The front of a laboratory tube rack has to show the product name, catalogue number and a magnet warning, on the edge of its white acrylic base. Measured from the centre of that edge, the flat runs 36.1 mm to each side before 2 mm corner radii begin, and 6 mm up and down, less a 0.3 mm edge break at the top; the marking must stay put when the rack is wiped with soap or dilute bleach between 4 and 40 °C, and 2,000 are used a year.

Wet wiping rules out paper, so the marking goes on self-adhesive PET film, 0.1 mm thick. It is kiss-cut on its liner with a steel-rule die, a cheap tool that suits a plain outline, and the liner keeps the labels ready to peel.

The size is 70 x 9.5 mm. Centred, it ends 1.1 mm short of each corner radius and 0.95 mm short of the edge break above it. The film therefore lies wholly on the flat, with a little room for placing it by hand; film bent round a radius would tend to lift.

Corners of 1 mm radius give a cloth no sharp point to catch. The print is laid out separately.

CAD program (OpenSCAD, mm):

```openscad
// Label.

$fn = 96;

LABEL_L = 70;
LABEL_H = 9.5;
LABEL_R = 1;
LABEL_T = 0.1;

module label() {
    linear_extrude(height = LABEL_T)
        offset(r = LABEL_R)
            square([LABEL_L - 2 * LABEL_R, LABEL_H - 2 * LABEL_R], center = true);
}

label();
```
